To padlock a switch in OFF, the operator raises a flap out of the handle's grip, and the flap pushes a lock pin into the fixed collar behind. Origin at the flap's pivot; x towards the grip's tip, y backwards, in mm.
- Pivot: a 2 mm cross pin.
- Well in the grip: 7.6 wide, x −7.4 to 36.8, floor at y 11; the grip's face is at y −5. Short of x −4.3 a ledge at y 3.65 narrows the well to 4.1.
- Lock pin: a sprung head at y 2.4, from x −7.2 to 4.7, 3.6 wide at its low-x end. It enters the collar after 0.3 of travel, and must stay at least 2.5 deep with any one padlock fitted.
- Three padlocks at once, shackles 5 to 6.35, passing in front of the grip's face.
- Flush when shut, and raised with a thumb.
- 20,000 a year.

Raised, the flap has to show three holes and keep the lock pin down. It is moulded in PA6-GF30, parted in its middle.

A heel reaches 7.2 mm behind the pivot. At the full 66° it pushes the pin by 7.2 × sin 66° − 2.55 × (1 − cos 66°) = 5.06 mm, 4.76 of it into the collar. The worst case is one 5 mm shackle in the outer hole: the flap sinks to about 26°, where a heel at y 2.4, level with the pin's head, would hold the pin 2.6 mm deep. But the eye is 2.3 mm on a 2 mm cross pin, and the lock pin's spring takes up the 0.15 mm of play, which costs 0.18 mm at the heel. That would leave 2.42 mm, 0.08 short of the need. So the heel goes down to y 2.55, which adds 0.15 × cos 26° = 0.13 mm and gives 2.55 mm. When the flap is shut, the play takes up the extra 0.15 mm, so the pin's head still stands at y 2.4, clear of the collar.

The holes are 6.8 mm at 8 mm spacing, which leaves 1.2 mm between them. A 6.35 mm shackle in the inner hole clears the grip by only 0.1 mm, so that needs a trial fit.

The section is a T. Its top, 7.2 mm wide and 2 mm thick, fills the well; behind the pivot its edge lands on the ledge and stops the flap at 66°. The web is 3.6 mm, so the heel passes between the ledge's two sides. Two shallow grooves behind the pivot, at x −1.5 and −3.5, show the thumb where to press. On the tip's side of the pivot a thumb's pressure would hold the flap shut, and its drag would have a lever of only 5 mm. Pressing the groove at x −3.5 in by 1 mm, of which the eye's play takes 0.3, brings the tip out by about 6 mm, and a finger lifts it from there.

CAD program (CadQuery, mm):

```python
"""Padlock flap."""

import math
import cadquery as cq

DRAFT = 0.5
FLAP_PIVOT_X = 11.5
FLAP_PIVOT_DEEP = 5
FLAP_LONG = 36
FLAP_W = 7.2
FLAP_EYE = 2.3
FLAP_DEEP, FLAP_WEB, FLAP_TAIL, HEEL_LONG, HEEL_DEEP = 11, 3.6, (5.3, 3), 7.2, 2.55  # from the pivot; the heel makes up for the eye's play
PADLOCK_HOLE, PADLOCK_HOLES, PADLOCK_DEEP = 6.8, (11.5, 19.5, 27.5), 6  # for shackles of 5 to 6.35 mm
LOCK_ENDS = (7.4, 16.2)


def prism(*points):
    """Extrudes a convex outline from the middle plane to the side; it narrows on the way by the draft."""
    return cq.Workplane("XY").polyline(points).close().extrude(FLAP_W / 2, taper=DRAFT)


def rect(u0, u1, v0, v1, start, height):
    return (
        cq.Workplane("XY", origin=((u0 + u1) / 2, (v0 + v1) / 2, start))
        .rect(u1 - u0, v1 - v0)
        .extrude(height)
    )


face, belly = -FLAP_PIVOT_DEEP, LOCK_ENDS[1] - FLAP_PIVOT_X + 0.5

# the slanted sides of the lug and the heel run on down to the face, inside the flap
lug_x = belly - (HEEL_DEEP - face) / (8 - HEEL_DEEP)
heel_x = -FLAP_TAIL[0] + (-FLAP_TAIL[1] - face) * (HEEL_LONG - FLAP_TAIL[0]) / (FLAP_TAIL[1] + 0.6)

lug = prism((lug_x, face), (FLAP_LONG, face), (FLAP_LONG, face + 2.5), (FLAP_LONG - 3, FLAP_DEEP),
            (9, FLAP_DEEP), (belly + 1, 8))
heel = prism((heel_x, face), (20, face), (20, HEEL_DEEP), (-HEEL_LONG, HEEL_DEEP), (-HEEL_LONG, 0.6))
tail = prism((-5, face), (20, face), (20, -1), (5 - 2 * FLAP_TAIL[0], -1))
half = lug.union(heel).union(tail)

for n in range(2):  # thumb grooves, behind the pivot, where a press brings the tip out
    groove = cq.Solid.makeCone(
        2, 2 + FLAP_W * math.tan(math.radians(DRAFT)), FLAP_W, cq.Vector(-1.5 - 2 * n, face - 1.8, 0)
    )
    half = half.cut(cq.Workplane(obj=groove))

# the web is thinner than the rim, the pivot boss and its stem
pocket = (
    rect(-HEEL_LONG - 1, FLAP_LONG + 1, -FLAP_TAIL[1], FLAP_DEEP + 1, FLAP_WEB / 2, FLAP_W)
    .cut(cq.Workplane("XY").circle(HEEL_DEEP - 0.1).extrude(2 * FLAP_W))
    .cut(rect(-1.5, 1.5, face, 0, 0, 2 * FLAP_W))
)
half = half.cut(pocket)

holes = (
    cq.Workplane("XY")
    .circle(FLAP_EYE / 2)
    .extrude(FLAP_W, both=True)
    .union(
        cq.Workplane("XY")
        .pushPoints([(x, PADLOCK_DEEP) for x in PADLOCK_HOLES])
        .circle(PADLOCK_HOLE / 2)
        .extrude(FLAP_W, both=True)
    )
)

result = half.union(half.mirror("XY")).cut(holes)
```
